- Slides up and down a post and carries one end of the overhead bar that dogs are tied to.
- Datum: its own top end. The post is 20 x 20 mm stainless tube.
- The bar meets the inner face, its centre 15 mm below the datum. A diagonal brace meets the same face, centred 132 mm down, with a footprint 33 mm high.
- A hand knob with an M8 x 25 stud locks the height. Its nut has a 10.3 mm collar.
- A dog pulls 300 N on the bar, and about 265 N of it comes to the nearer post.
- It must not jam or scratch when moved with wet hands.
- 3,000 a year.

A slider on a post jams if it is short, and this one has to take both the bar and its brace. At 182 mm it covers the brace's foot with 34 mm to spare below, and the play lets it lean only about 0.3 degrees.

Stock 25 x 25 x 2 tube in 304 has a 21 mm bore, so it runs 0.5 mm clear on each side of the post. No machining is needed inside.

The single hole, 10.5 mm for the nut's collar, is in the outer face 139 mm below the top. That is almost opposite the brace's foot, so the knob pushes the post against the wall the brace backs up. Two rubbing faces at a friction of 0.15 need about 880 N of clamp to hold 265 N, which a hand-tight M8 should give.

It is sawn, drilled in a jig, deburred inside at both ends and round the hole so that it does not scratch the post, TIG welded and polished.

The part in CadQuery (millimetres):

```python
"""Corner sleeve. It lies along x about its middle: top end at x = +91, outer face toward +z."""

import cadquery as cq

SLEEVE_TUBE = (25, 25, 2)
SLEEVE_L = 182
KNOB_DROP = 139
PILOT = {8: 10.5, 10: 12.5}  # holes for the collars of weld nuts to DIN 929

w, h, wall = SLEEVE_TUBE

bore = (
    cq.Workplane("YZ")
    .rect(w - 2 * wall, h - 2 * wall)
    .extrude(SLEEVE_L / 2, both=True)
    .edges("|X")
    .fillet(1)
)
pilot = (
    cq.Workplane("XY", origin=(SLEEVE_L / 2 - KNOB_DROP, 0, h / 2))
    .circle(PILOT[8] / 2)
    .extrude(-(wall + 4))
)

result = (
    cq.Workplane("YZ")
    .rect(w, h)
    .extrude(SLEEVE_L / 2, both=True)
    .edges("|X")
    .fillet(wall + 1)
    .cut(bore)
    .cut(pilot)
)
```
